Rejected brake discs of up to 25 kg are pushed sideways off a chain conveyor into a lane beside it, and this part carries them across the gap. Measure from the conveyor's centre line and from the top of the cross bar on which the part lies. The chain's liner ends 93 mm out, and the chain's top is 28 mm up. The lane's edge begins 360 mm out and lies lower. The bar is 50 mm wide and ends 275 mm out, with a 6.6 mm hole at 160 mm and a 9 mm hole at 255 mm; under the latter, a slot nut M8 sits in the conveyor's beam. Discs slide along the part at 300 mm/s. With three in each machine, 45 are needed a year.

Discs must leave the chain without meeting a step, so the top lies 27 mm above the bar, 1 mm under the chain. The skid runs from 95 to 354 mm, which leaves 2 mm to the liner and 6 mm to the lane.

It is a plain bar, 20 mm wide, milled from stainless 304, which needs no coating that discs would scrape off. It overhangs the cross bar by 79 mm. Even a whole disc on the tip of one skid gives 245 × 79 / 2,430 mm³ = 8 MPa.

An M8 screw at 255 mm clamps skid, bar and beam together. Its head sits in a 12 mm deep counterbore, 4 mm below the sliding face. The second fixing is a blind M6 thread from below at 160 mm, so the face has only one hole.

The part in build123d (millimetres):

```python
"""Outer skid."""

import math
from build123d import *

CENTRE = [(0, 0)]
CUT = Mode.SUBTRACT
PITCH = {3: 0.5, 4: 0.7, 5: 0.8, 6: 1, 8: 1.25, 10: 1.5, 12: 1.75, 20: 2.5}
CLEAR = {3: 3.4, 4: 4.5, 5: 5.5, 6: 6.6, 8: 9, 10: 11, 12: 13.5}
COUNTERBORE = {5: 9.5, 6: 11, 8: 14.5, 10: 17.5, 12: 19.5}


def plane_of(axis, a, b):
    return {"Z": Plane.XY.offset(min(a, b)), "X": Plane.YZ.offset(min(a, b)), "Y": Plane.XZ.offset(-max(a, b))}[axis]


def slab(outline, a, b, axis="Z", r=0, mode=Mode.ADD):
    """Extrudes an outline, with corners of radius r."""
    plane = plane_of(axis, a, b)
    with BuildSketch(plane) as sketch:
        Polygon(*outline, align=None)
        if r:
            fillet(sketch.vertices(), r)
    extrude(sketch.sketch, abs(b - a), dir=plane.z_dir, mode=mode)


def rect(u0, u1, v0, v1):
    return [(u0, v0), (u1, v0), (u1, v1), (u0, v1)]


def boss(d, a, b, points=CENTRE, axis="Z", mode=Mode.ADD):
    with BuildSketch(plane_of(axis, a, b)) as sketch:
        with Locations(*points):
            Circle(d / 2)
    extrude(sketch.sketch, abs(b - a), mode=mode)


def drill(d, a, b, points=CENTRE, axis="Z"):
    boss(d, a, b, points, axis, CUT)


def tap(d, a, b, points=CENTRE, axis="Z"):
    """A blind thread from the face at a to b; its core hole runs three pitches on."""
    drill(d, a, b, points, axis)
    drill(round(d - PITCH[d], 1), a, b + math.copysign(3 * PITCH[d], b - a), points, axis)


def counterbore(d, a, seat, b, points=CENTRE, axis="Z"):
    """A hole from a to b for a screw whose head bears at seat."""
    drill(CLEAR[d], a, b, points, axis)
    drill(COUNTERBORE[d], a, seat, points, axis)


HALF = 20
LINE_Y = 920
LANE_Y = 320
CLEAR_WIDTH, LANE_WIDTH = 470, 480
BEAM_Y = CLEAR_WIDTH / 2 + HALF
GAUGE = (80, 110, 80)  # half the distance between the strands of infeed, centre and outfeed
SKID_W = 20
SKID_H = 27
LINER_W = 26
SKID_SCREW = (0, -160)

with BuildPart() as part:
    slab(rect(-SKID_W / 2, SKID_W / 2, LANE_Y + LANE_WIDTH / 2 + 6 - LINE_Y, -GAUGE[2] - LINER_W / 2 - 2), 0, SKID_H)
    tap(6, 0, 12, [SKID_SCREW])
    counterbore(8, SKID_H, 15, 0, [(0, -BEAM_Y)])

result = part.part
```
